- Job: closes the rear end of a telescoping handle's guide tube, slides inside the fixed arm, and houses the catch that locks the handle.
- Guide tube: stainless, 26.9 mm outside, 22.9 mm bore. Its end is the datum. Arm: stainless, 28.2 mm bore.
- Catch: an 11.9 mm upright pin, centred 20 mm behind the datum, which drops out below into the arm. Its top rests 4 mm above the tube's axis, under a spring 7 mm long.
- Push rod: 8 mm, on the axis. It ends 27 mm behind the datum and must stop after 11 mm of travel. Its return spring, 11 mm across, needs a seat 20 mm inside the tube.
- With 100 N on the extended handle, the part bears on the arm with 100 x 206 / 235 = 88 N.
- Greased, but water and dust get in.
- Two per lifter, 600 a year.

- Stainless sliding on stainless tends to seize, so this slider is brass. C360 turns easily, and can be silver-brazed to the guide tube.
- The body is 27.8 mm across, 0.4 mm under the arm's bore, and 40 mm long. 88 N over 27.8 x 40 mm is only 0.08 MPa.
- The spigot is 22.7 mm across, which leaves a brazing gap of 0.1 mm all round. It is 20 mm long, so its end is the seat for the push rod's spring.
- The 8.2 mm bore for the rod is blind. Its floor lies 38 mm behind the tube's end, which is 27 + 11, and so it is the rod's stop. 2 mm of brass remain behind it.
- The catch's 12 mm bore is open below and ends 11 mm above the axis. That gives the catch spring its 7 mm and leaves a roof of 2.9 mm, thinning to 1.5 mm at the sides.

The part in CadQuery (millimetres):

```python
"""Catch housing. Origin: the shoulder on the guide tube's end; z runs rearward, y downward."""

import cadquery as cq

EDGE = 0.5  # half the chamfer at both ends
ARM_D = 32
SLIDER_D = 27.8
PIPE_D, PIPE_WALL = 26.9, 2  # guide tube
GUIDE_REAR_Y = -500
HOUSING_SPIGOT = 20
HOUSING_L = 40
CATCH_D = 12
CATCH_SEAT = 11
PUSH_TRAVEL = 11
PUSH_BORE = 8.2
BUTTON_Y = -950
CATCH_Y = GUIDE_REAR_Y + HOUSING_L / 2
PUSH_L = CATCH_Y + CATCH_D / 2 + 1 - BUTTON_Y
PUSH_FLOOR = BUTTON_Y + PUSH_L + PUSH_TRAVEL - GUIDE_REAR_Y

spigot = cq.Workplane("XY").circle(PIPE_D / 2 - PIPE_WALL - 0.1).extrude(-HOUSING_SPIGOT)
push_bore = (
    cq.Workplane("XY", origin=(0, 0, PUSH_FLOOR))
    .circle(PUSH_BORE / 2)
    .extrude(-2 * HOUSING_L)
)
catch_bore = (
    cq.Workplane("XZ", origin=(0, -CATCH_SEAT, HOUSING_L / 2))
    .circle(CATCH_D / 2)
    .extrude(-ARM_D)
)

housing = (
    cq.Workplane("XY")
    .circle(SLIDER_D / 2)
    .extrude(HOUSING_L)
    .union(spigot)
    .faces("<Z or >Z")
    .edges()
    .chamfer(2 * EDGE)
    .cut(push_bore)
    .cut(catch_bore)
)

result = housing
```
